A tilt housing must be fixed to the turntable of a duct washing robot, though its foot has only blind threads underneath and no room for screws from above. With the pan axis as datum, x forward and y left, the foot covers x = -25.5 to 15.5 and y = -30.5 to 51.5 with M3 threads at x = -21.5 and 11.5, y = -14 and 38; the turntable, 150 mm across, has M4 threads at x = -31 and 27, y = ±16 and ±48. Leads cross the joint inside a slot-shaped gasket, 18.6 wide and 3 thick, whose ends are centred on the axis and at (-5.1, -20.4), and which wants 15 to 20% squeeze; the head's two cheeks, at y = ±52 to ±55, swing 3.5 mm above the turntable, the jet's moment is 6.5 N m, hot water and cleaner get everywhere, and 100 are built a year.

A flat plate between the two solves the access problem. It is screwed to the housing from below first, and then to the turntable from above, through a margin beside the foot. That margin makes it 70 x 110 mm.

The gasket decides the thickness: 2.5 mm squeezes 3 mm of rubber by 17%, and the plate itself is the stop. It also leaves 1 mm under the swinging cheeks. The M4 button heads stand 2.2 mm high, but between the cheeks: at the height of the cheeks' lower edges the domes end about 0.6 mm short of them, and the play in the M4 holes can take 0.25 mm of that. The M3 countersinks are 1.7 mm deep, so the heads sink fully and the plate lies flat on the turntable. At 6.5 N m each M3 screw carries about 100 N.

The window is 19 mm wide and follows the gasket's slot with 0.2 mm a side, so it holds the gasket in place. All of this is a flat outline, so it is laser cut from 304 stainless, and only the four countersinks are machined.

The part in FreeCAD (millimetres):

```python
"""Turret base."""

import math
import FreeCAD as App
import Part
from FreeCAD import Vector

CLEARANCE = {2: 2.4, 2.5: 2.9, 3: 3.4, 4: 4.5, 5: 5.5, 6: 6.6}
SINK = 2.24  # ISO 10642 head, in thread diameters
WAY_L = 21
WAY_ANGLE = 14
TILT_X = -5
BASE_T, BASE_X, BASE_L, BASE_W, BASE_R = 2.5, -2, 70, 110, 3
BASE_WINDOW = 19
BASE_SCREWS = [(BASE_X + i * 29, y) for i in (-1, 1) for y in (-48, -16, 16, 48)]
DRUM_FEET = [(i * 16.5, z) for i in (-1, 1) for z in (-38, 14)]


def polar(r, angle):
    return r * math.cos(math.radians(angle)), r * math.sin(math.radians(angle))


def sunk(d, depth, x, y):
    """A clearance hole for a countersunk screw."""
    hole = Part.makeCylinder(CLEARANCE[d] / 2, depth, Vector(x, y, 0))
    head = Part.makeCone(SINK * d / 2, CLEARANCE[d] / 2, (SINK * d - CLEARANCE[d]) / 2, Vector(x, y, 0))
    return hole.fuse(head)


BASE_FEET = [(TILT_X + x, -z) for x, z in DRUM_FEET]


def cable_way(width):
    """A slot from the pan axis to behind the tilt motor, seen from above."""
    start = Vector(0, 0, 0)
    end = Vector(*polar(WAY_L, -90 - WAY_ANGLE), 0)
    along = Vector(*polar(width / 2, -90 - WAY_ANGLE), 0)
    side = Vector(*polar(width / 2, -WAY_ANGLE), 0)
    return Part.Face(Part.Wire([
        Part.Arc(start + side, start - along, start - side).toShape(),
        Part.LineSegment(start - side, end - side).toShape(),
        Part.Arc(end - side, end + along, end + side).toShape(),
        Part.LineSegment(end + side, start + side).toShape(),
    ]))


window = cable_way(BASE_WINDOW)
base = Part.makeBox(BASE_L, BASE_W, BASE_T, Vector(BASE_X - BASE_L / 2, -BASE_W / 2, 0))
base = base.makeFillet(BASE_R, [e for e in base.Edges if abs(e.Length - BASE_T) < 1e-6])
base = base.cut(window.extrude(Vector(0, 0, BASE_T)))
for x, y in BASE_SCREWS:
    base = base.cut(Part.makeCylinder(CLEARANCE[4] / 2, BASE_T, Vector(x, y, 0)))
for x, y in BASE_FEET:
    base = base.cut(sunk(3, BASE_T, x, y))

result = base
Part.show(result)
```
